One side of a gimbal camera is driven; the other runs in a plain support bearing. We need the housing for that bearing, which also holds the pin that ends the tilt.

Take the tilt axis as datum, with z = 0 on the side toward the camera. The bearing is 4 × 13 × 5 mm and sits from z = 1.5 to 6.5. An M4 socket screw, with a head 7 mm across and 4 mm high, clamps its inner ring from the far side. On the camera side, a bush 6.8 mm across reaches in to the inner ring.

The yoke has a round recess, 32.6 mm across, whose floor is at z = 12. Two M2.5 screws come through that floor at radius 12.5, at 0° and 180°, and reach 5.5 mm in.

The stop pin, 3 × 12 mm, stands at radius 13, at −49°, and must project 3 mm toward the camera. The tilt motor can press on it with 0.3 N m. The bearing carries about 10 N. Outdoor use, 30 a year.

The bearing needs a true, tight seat, which a turned part gives most directly. I use 6061-T6, anodised, and cut the bearing seat and the bolting face in one chucking, so that the bearing stands square to the yoke.

The body is 32 mm across and 12 mm long, 0.3 mm clear of the recess all round. The seat is 12.99 mm for a light press. A lip 1.5 mm thick, open to 11 mm, stops the outer ring and leaves the bush free. The bearing goes in from the yoke's side, through a bore of 19 mm that also leaves room for the screw's head.

The two M2.5 threads are 7 mm deep in 9 mm holes, more than the 5.5 mm of screw.

At full motor torque the pin sees 0.3 / 0.013 = 23 N. Its hole runs right through, and 9 mm of the pin stays gripped while 3 mm projects.

CAD program (CadQuery, mm):

```python
"""Idler housing."""

import math
import cadquery as cq

TAP_DRILL = {2: 1.6, 2.5: 2.05, 3: 2.5, 4: 3.3}
IDLER_D = 32
IDLER_L = 12
IDLER_BEARING = (4, 13, 5)
IDLER_LIP = 1.5
IDLER_BOLT_R = 12.5
STOP_PIN_D = 3
STOP_PIN_R = 13
STOP_PIN_ANGLE = -49


def polar(r, angle):
    return r * math.cos(math.radians(angle)), r * math.sin(math.radians(angle))


def ring(r, count, start=0):
    return [polar(r, start + 360 * k / count) for k in range(count)]


def lathe_profile(outside, inside):
    """A ring's section from its outside and its bore, both (diameter, z) with z rising."""
    return [(d / 2, z) for d, z in outside + inside[::-1]]


BEARING_PRESS = 0.01  # seats M7
IDLER_BOLTS, STOP_PIN = ring(IDLER_BOLT_R, 2), [polar(STOP_PIN_R, STOP_PIN_ANGLE)]
IDLER_ROOM, IDLER_THREAD, IDLER_DRILL = 19, 7, 9
IDLER_SEAT, IDLER_FLOOR = IDLER_BEARING[1] - BEARING_PRESS, IDLER_LIP + IDLER_BEARING[2] + 0.5
IDLER_INSIDE = [
    (IDLER_BEARING[1] - 2, 0),
    (IDLER_BEARING[1] - 2, IDLER_LIP),
    (IDLER_SEAT, IDLER_LIP),
    (IDLER_SEAT, IDLER_FLOOR - 0.4),
    (IDLER_SEAT + 0.8, IDLER_FLOOR),
    (IDLER_ROOM, IDLER_FLOOR),
    (IDLER_ROOM, IDLER_L),
]

housing = (
    cq.Workplane("XZ")
    .polyline(lathe_profile([(IDLER_D, 0), (IDLER_D, IDLER_L)], IDLER_INSIDE))
    .close()
    .revolve(360, (0, 0, 0), (0, 1, 0))
)

result = (
    housing.faces(">Z")
    .workplane(origin=(0, 0, IDLER_L))
    .pushPoints(IDLER_BOLTS)
    .hole(2.5, IDLER_THREAD)
    .pushPoints(IDLER_BOLTS)
    .hole(TAP_DRILL[2.5], IDLER_DRILL)
    .pushPoints(STOP_PIN)
    .hole(STOP_PIN_D)
)
```
